This part closes the end of a small roof on an amusement machine styled as a toy house. It should show a lit house window to passers-by. Each machine has two ends, so 1,200 a year.

Measure y from the wall's front face and z from the roof's foot.
- The roof's sheets are 1 mm steel and end against this part's inner face, flush with its outline. Their outer line rises at y = 0 and y = 300 to z = 70, steps out 17 mm, rises to z = 78, and slopes to a ridge at y = 150, z = 188. The bends at eaves and ridge have a 2.5 mm outside radius.
- An opal pane is glued inside, from y = 98 to 202 and z = 23 to 131. It needs at least 8 mm of glued margin all round.
- A light bar shines from behind.
- The same part should serve both ends. It carries no load beyond handling; indoors.

The outline is the roof's own section, so the only freedom is the window. I cut the part flat from 1 mm DC01, the roof sheets' own thickness, which suits welding them together. A laser makes arches at no extra cost and without tooling. Powder coating follows the welding.

The eave and ridge corners have the 2.5 mm radius of the folded sheets, so no point stands proud there. The outline and window are symmetrical about y = 150, and one blank fits both ends.

The window has four lights, each 38 mm wide, either side of an 8 mm upright. The lower pair runs from z = 33 to 74. The upper pair starts at 83 and rises in an arch to 121 at the middle. Together they span y = 108 to 192, which leaves the pane a 10 mm glued margin on every side. The bars between them make it read as a house window.

The part in build123d (millimetres):

```python
"""Gable."""

from build123d import *

ROOF_T = 1.0  # roof and ceiling
BEND_R = 1.5
DEPTH = 300
FASCIA_H, EAVE, EAVE_H, RIDGE_H = 70, 17, 78, 188
PANE_W, PANE_BAR, PANE_Z = 38, 8, (33, 74, 83)  # gable windows
CUT = Mode.SUBTRACT


def side(x):
    """Sketch plane y, z; it looks to the right."""
    return Plane.YZ.offset(x)


def rect(x0, x1, y0, y1, r=0, mode=Mode.ADD):
    """A rectangle between its edges, in the open sketch."""
    with Locations(((x0 + x1) / 2, (y0 + y1) / 2)):
        if r:
            RectangleRounded(abs(x1 - x0), abs(y1 - y0), r, mode=mode)
        else:
            Rectangle(abs(x1 - x0), abs(y1 - y0), mode=mode)


def outline(corners, mode=Mode.ADD):
    """A polygon in the open sketch; a corner's third number is its radius."""
    points = [Vector(*c[:2]) for c in corners]
    area = sum(a.cross(b).Z for a, b in zip(points, points[1:] + points[:1]))
    face = Face(Wire.make_polygon(points if area > 0 else points[::-1]))
    for corner, point in zip(corners, points):
        if len(corner) == 3:
            face = face.fillet_2d(corner[2], [face.vertices().sort_by_distance(point)[0]])
    add(face, mode=mode)


ROOF_OUTLINE = [(DEPTH + EAVE, FASCIA_H), (DEPTH + EAVE, EAVE_H), (DEPTH / 2, RIDGE_H), (-EAVE, EAVE_H), (-EAVE, FASCIA_H)]

low, high, arch = PANE_Z
with BuildPart() as gable:
    with BuildSketch(side(0)) as blank:
        outline([(DEPTH, 0), (DEPTH, FASCIA_H), ROOF_OUTLINE[0], *[(*c, BEND_R + ROOF_T) for c in ROOF_OUTLINE[1:4]], ROOF_OUTLINE[4], (0, FASCIA_H), (0, 0)])
        for s in (-1, 1):
            near, far = DEPTH / 2 + s * PANE_BAR / 2, DEPTH / 2 + s * (PANE_BAR / 2 + PANE_W)
            rect(near, far, low, high, 1, CUT)
            with BuildLine():
                Polyline((near, arch + PANE_W), (near, arch), (far, arch))
                RadiusArc((far, arch), (near, arch + PANE_W), -s * (PANE_W + 2))
            make_face(mode=CUT)
    extrude(amount=ROOF_T)

result = gable.part
```
